A levelling rod keeps a robot's wrist upright while the arm moves. It consists of two cast steel eyes, whose pins lie 1,280 mm apart, and the straight piece between them that is wanted here. Each eye has a shoulder, 44 mm in diameter, 70 mm from its pin and, beyond it, a spigot 29.9 mm thick and 28 long; the joints are to be permanent. The rod pushes and pulls with up to 8 kN and reverses in every cycle. It swings inside a fork that leaves 48 mm of width. Dust and splashes reach it. One is needed per robot, 500 a year.

Pushing is the harder case, because a slender rod can buckle. Precision steel tube, 40 × 5 mm, fits the eyes' spigots with its 30 mm bore as delivered and leaves 4 mm on each side in the fork.

Over 1,280 mm between pins it would buckle at π² × 210,000 × 85,900 / 1,280² = 109 kN, more than thirteen times the load. The stress in the tube itself is only 8,000 / 550 = 15 MPa, but the welds ask for more than square ends. Round a square end the shoulder stands out by just 2 mm, which gives a fillet with a throat of 1.4 mm. It would carry 8,000 / (π × 40 × 1.4) = 45 MPa, a swing of about 90 in every cycle, where such a fillet bears some 36 for two million cycles. Each end therefore has a 45° bevel, 4 mm deep, so that the weld goes through the whole wall to the spigot. The swing is then 2 × 15 = 30 MPa, below the 37 or so that such a weld endures.

Length follows from the eyes: 1,280 − 2 × 70 = 1,140 mm. Two square saw cuts give it, and the bevels leave 1 mm of each square end standing. The shoulders stop the ends, so the saw's length sets the pin distance before welding. S355 welds to cast steel without trouble, and the finished rod is painted.

The part in CadQuery (millimetres):

```python
"""Lower tube."""

import cadquery as cq

LOWER_LENGTH = 1280
EYE_SHOULDER = 70
TUBE_D = 40
WELD_BEVEL = 4  # at 45 degrees round both ends; the last 1 of the wall stays square and meets the eye's shoulder

inner = 30
length = LOWER_LENGTH - 2 * EYE_SHOULDER

result = (
    cq.Workplane("XY")
    .circle(TUBE_D / 2)
    .extrude(length)
    .edges("%CIRCLE")
    .chamfer(WELD_BEVEL)
    .faces(">Z")
    .workplane()
    .hole(inner)
)
```
